Design the link from shoulder to elbow of a desktop robot arm, 80 mm between parallel axes. Origin on the shoulder axis; x to the elbow, y left.

At the shoulder it turns on a 4 mm tube held by a fixed lug, y = −9.7 to −0.3, with a round top of 5.5 mm radius. It swings from 5 to 125° above the horizontal. A servo drives it from the right by a one-armed nylon horn: reach 16 mm, 5.6 mm wide at the root, inner face at y = −13.5. On the left a crank turns on the same tube; its face is at y = 7.4 and has a recess 8.2 mm across and 2 mm deep.

At the elbow, a forearm (y = −7 to 0) and a rocker (y = −12.3 to −7.3) turn side by side on another 4 mm tube.

The servo stalls at 0.18 N m. During assembly the linkage must stay in line until the shoulder tube is in. One per arm, 100 a year.

Torque enters on one side and the load hangs in the middle, so the link is a wide ladder: 22 mm across, two side walls joined by rungs between three windows. It is printed in PLA lying on its right side, so the layers run along it. Beside the first window the walls are 2.4 and 5 mm thick and 11 mm high, about 150 mm³; full stall torque gives 1.2 MPa.

The horn sits in a pocket 3.6 mm deep, shaped to it. A 10 mm slot straddles the lug. Part of its floor is a saddle of 5.8 mm radius, which rests on the lug's round top and brings the bores within 0.3 mm of each other; their 0.4 mm lead-ins then guide the tube. A spigot 7.6 mm across and 2 mm long holds the crank in place meanwhile.

The elbow's fork is 12.9 mm wide: 12 mm of links and three gaps of 0.3 mm. Its floor is bevelled both ways to let the forearm fold. All tube seats are reamed to 4.03 mm.

The model, in FreeCAD:

```python
"""Upper arm."""

from math import acos, cos, degrees, radians, sin
import FreeCAD as App
import Part
from FreeCAD import Vector

LINK = 80  # upper arm, forearm and the three rods
PLAY = 0.3  # between printed faces that pass each other
LEAD_IN = 0.4
TUBE_SEAT = 4.03  # reamed, for a 4 mm tube; shoulder and elbow then let the tool rock 2 mm to either side
HORN_FIT = 0.15
SERVO_UP = 6.8
TAB_T = 2.5
COLLAR_H = 4
COLLAR_TOP = SERVO_UP + COLLAR_H
SPLINE_H = 3
SPLINE_TOP = COLLAR_TOP + SPLINE_H
HORN_TOP = SPLINE_TOP + 1.2
HORN_HUB_D, HORN_ROOT_W, HORN_TIP_W = 7.2, 5.6, 4
HORN_REACH = 16
FRAME_W = 52
CHEEK_OUT = FRAME_W / 2
LUG_R = 5.5
SIDE_SERVO_Y = CHEEK_OUT + TAB_T
SIDE_HORN_Y = SIDE_SERVO_Y - HORN_TOP - 0.1  # floors of the two side horns' pockets, just clear of the horns
ARM_Y = (-17, 5)
ARM_FOOT_LEFT, ARM_WAIST_RIGHT = 7, -13.5
ARM_FOOT_R, ARM_SHANK_R, ARM_HEAD_R, ARM_SHANK_X = 9, 5.7, 4.5, 17
ARM_WAIST_X = (31, 57)
FOOT_SLOT_Y = (-10, 0)
FOOT_SEAT = (12, 75)  # between these angles the slot's floor is a saddle for the lug
SPIGOT_D, SPIGOT_L = 7.6, 2  # on the foot, to pilot the crank until the tube is in
FORK_X, FORK_BEVEL = 63.5, 6.5
ARM_WINDOWS = ((12, 29.5, 11.5), (34, 43.5, 9), (47.5, 56.5, 9))  # from, to, width
FORE_Y = (-7, 0)
ROCKER_Y = (FORE_Y[0] - PLAY - 5, FORE_Y[0] - PLAY)
FORK_Y = (ROCKER_Y[0] - PLAY, FORE_Y[1] + PLAY)


def polar(r, angle):
    """A point in the xz plane."""
    return Vector(r * cos(radians(angle)), 0, r * sin(radians(angle)))


def across(outline, y0, y1):
    """The solid between two y with an outline drawn in the xz plane."""
    return Part.Face(outline.translated(Vector(0, y0, 0))).extrude(Vector(0, y1 - y0, 0))


def bar_outline(x0, r0, x1, r1, hub_r=None):
    """The outline drawn taut round two circles on the x axis, the first one inside a hub if hub_r is given."""
    hub_r = hub_r or r0
    out = degrees(acos((r0 - r1) / (x1 - x0)))
    root = Vector(x0, 0, 0) + polar(hub_r, out - degrees(acos(r0 / hub_r)))
    tip = Vector(x1, 0, 0) + polar(r1, out)
    root_low, tip_low = Vector(root.x, 0, -root.z), Vector(tip.x, 0, -tip.z)
    return Part.Wire([
        Part.Arc(root, Vector(x0 - hub_r, 0, 0), root_low).toShape(),
        Part.LineSegment(root_low, tip_low).toShape(),
        Part.Arc(tip_low, Vector(x1 + r1, 0, 0), tip).toShape(),
        Part.LineSegment(tip, root).toShape(),
    ])


def horn_outline(grow=0.0):
    """A horn seen along its axis, or with grow the pocket for it."""
    return bar_outline(0, HORN_ROOT_W / 2 + grow, HORN_REACH - HORN_TIP_W / 2, HORN_TIP_W / 2 + grow, HORN_HUB_D / 2 + grow)


def cross_bore(x, span, d):
    """A hole across the arm, between two y, with a lead-in at each end."""
    y0, y1 = span
    r = d / 2
    profile = Part.makePolygon([
        Vector(x, y0, 0), Vector(x + r + LEAD_IN, y0, 0), Vector(x + r, y0 + LEAD_IN, 0),
        Vector(x + r, y1 - LEAD_IN, 0), Vector(x + r + LEAD_IN, y1, 0), Vector(x, y1, 0), Vector(x, y0, 0),
    ])
    return Part.Face(profile).revolve(Vector(x, 0, 0), Vector(0, 1, 0), 360)


right, left = ARM_Y
back, end = -ARM_FOOT_R - 1, LINK + ARM_HEAD_R + 1

# Seen from the side
foot = across(bar_outline(0, ARM_FOOT_R, ARM_SHANK_X, ARM_SHANK_R), right - 1, -right + 1)
shank = across(bar_outline(ARM_SHANK_X - 4, ARM_SHANK_R + 0.2, LINK, ARM_HEAD_R), right - 1, -right + 1)
arm = foot.fuse(shank).removeSplitter()
arm = arm.makeFillet(20, [e for e in arm.Edges if e.BoundBox.YLength > 1 and ARM_FOOT_R < e.CenterOfMass.x < 2 * ARM_SHANK_X])

# Seen from above
points = [(back, right), (ARM_SHANK_X + 1, right), (ARM_WAIST_X[0], ARM_WAIST_RIGHT), (ARM_WAIST_X[1], ARM_WAIST_RIGHT), (FORK_X + 1, right),
          (end, right), (end, left), (ARM_SHANK_X, left), (ARM_FOOT_R, ARM_FOOT_LEFT), (back, ARM_FOOT_LEFT), (back, right)]
plan = Part.Face(Part.makePolygon([Vector(x, y, back) for x, y in points])).extrude(Vector(0, 0, -2 * back))
plan = plan.makeFillet(8, [e for e in plan.Edges if e.BoundBox.ZLength > 1 and back + 0.5 < e.CenterOfMass.x < end - 0.5])
arm = arm.common(plan)

# The rims of both sides, without the upright edges where their faces run on smoothly
arm = arm.makeFillet(0.8, [e for e in arm.Edges if e.BoundBox.YLength < 10 and e.BoundBox.XLength > 0.1])

# Ladder windows
for start, stop, width in ARM_WINDOWS:
    window = Part.makeBox(stop - start, width, -2 * back, Vector(start, FOOT_SLOT_Y[1] - width, back))
    window = window.makeFillet(1.5, [e for e in window.Edges if e.BoundBox.ZLength > 1])
    arm = arm.cut(window)

# The slot for the frame's lug. Set down on its saddle, the arm has its bore in line for the tube
low, middle, high = (polar(LUG_R + PLAY, a) for a in (FOOT_SEAT[0], sum(FOOT_SEAT) / 2, FOOT_SEAT[1]))
sides = Part.makePolygon([high, polar(-back, FOOT_SEAT[1]), Vector(back, 0, -back), Vector(back, 0, back),
                          low + polar(-back, FOOT_SEAT[0] - 90), low])
slot = Part.Wire([Part.Arc(low, middle, high).toShape()] + sides.Edges)
arm = arm.cut(across(slot, FOOT_SLOT_Y[1], FOOT_SLOT_Y[0]))

spigot = Part.makeCylinder(SPIGOT_D / 2, SPIGOT_L, Vector(0, ARM_FOOT_LEFT, 0), Vector(0, 1, 0))
spigot = spigot.makeChamfer(PLAY, [e for e in spigot.Edges if e.CenterOfMass.y > ARM_FOOT_LEFT + SPIGOT_L - 0.1])
arm = arm.fuse(spigot)

# The fork's floor is bevelled both ways for the forearm
points = [(FORK_X, -1), (FORK_X - FORK_BEVEL, -ARM_SHANK_R), (end, -ARM_SHANK_R), (end, ARM_SHANK_R),
          (FORK_X - FORK_BEVEL, ARM_SHANK_R), (FORK_X, 1), (FORK_X, -1)]
fork = Part.makePolygon([Vector(x, 0, z) for x, z in points])
arm = arm.cut(across(fork, FORK_Y[1], FORK_Y[0]))

# The pocket for the horn, with its lead-in
arm = arm.cut(across(horn_outline(HORN_FIT), right, -SIDE_HORN_Y))
mouth = horn_outline(HORN_FIT + LEAD_IN).translated(Vector(0, right, 0))
throat = horn_outline(HORN_FIT).translated(Vector(0, right + LEAD_IN, 0))
arm = arm.cut(Part.makeLoft([mouth, throat], True))

arm = arm.cut(cross_bore(0, (-SIDE_HORN_Y, FOOT_SLOT_Y[0]), TUBE_SEAT))
arm = arm.cut(cross_bore(0, (FOOT_SLOT_Y[1], ARM_FOOT_LEFT + SPIGOT_L), TUBE_SEAT))
arm = arm.cut(cross_bore(LINK, (right, FORK_Y[0]), TUBE_SEAT))
arm = arm.cut(cross_bore(LINK, (FORK_Y[1], left), TUBE_SEAT))

result = arm
Part.show(result)
```
